A 180 W processor with uneven hot spots passes its heat through this piece into a finned heat sink. Positions are in mm from the centre of the sink's base, x lengthwise.

- Below: a greased lid, 68 x 51, centred at (-1, 0), pressed on with 355 N. The face toward it must be flat within 0.05.
- Above: a nickel-plated aluminium base, 119 x 78.6, soldered on. Its pipe slots open downward within x -49.05 to 47.05 and y ±34.55; solder and pipes need a floor there.
- Two pegs on the base reach 1 down: 4 in diameter at (-45, 0), 5 at (42, 0).
- Retaining clips, 7 in diameter, move up and down past this piece at (-53.75, ±32.6) and (51.75, ±23), and float 0.5 sideways.
- The soldered sink is held by its long edges for finishing.
- Quantity: 50,000 a year.

Hot spots call for copper, which spreads heat sideways before it reaches the base. At 1.6 mm thick, the drop straight through over the lid's area is only about 0.2 K.

The plate is 100 mm long, from x = -51 to 49, so it floors every slot with 1.95 mm to spare at each end. It is as wide as the base, 78.6 mm, so that the holding jaws meet both edges.

The clips would strike its ends, so four 9 mm reliefs are cut there; a clip floated fully inward still has 0.5 mm. The peg holes are 4.2 and 5.2 mm, 0.1 mm of play all round, and their difference stops the plate going on backwards. The pegs end 0.6 mm short of the lid face.

It is stamped from strip and tumbled. Soldering can bow it, so the flat face comes last: the strip is 2 mm, and 0.4 mm is skimmed off once the sink is soldered.

CAD program (CadQuery, mm):

```python
"""Contact plate."""

import cadquery as cq

WIDTH = 78.6
CONTACT_L, CONTACT_T, RELIEF_D = 100, 1.6, 9  # as wide as the base, a floor under all of every slot; reliefs for the clips
CHIP_X, PAIRS_APART, WIDE_SPAN, CLOSE_SPAN = -1, 105.5, 65.2, 46
WIDE_X, CLOSE_X = CHIP_X - PAIRS_APART / 2, CHIP_X + PAIRS_APART / 2
SCREWS = [(x, side * span / 2) for x, span in ((WIDE_X, WIDE_SPAN), (CLOSE_X, CLOSE_SPAN)) for side in (-1, 1)]
PEG_PLAY = 0.1
PLATE_PEGS = {(-45, 0): 4, (42, 0): 5}

plate = cq.Workplane("XY").center(CHIP_X, 0).rect(CONTACT_L, WIDTH).extrude(CONTACT_T)
plate = plate.cut(cq.Workplane("XY").pushPoints(SCREWS).circle(RELIEF_D / 2).extrude(CONTACT_T))
for at, d in PLATE_PEGS.items():
    plate = plate.cut(cq.Workplane("XY").moveTo(*at).circle(d / 2 + PEG_PLAY).extrude(CONTACT_T))

result = plate
```
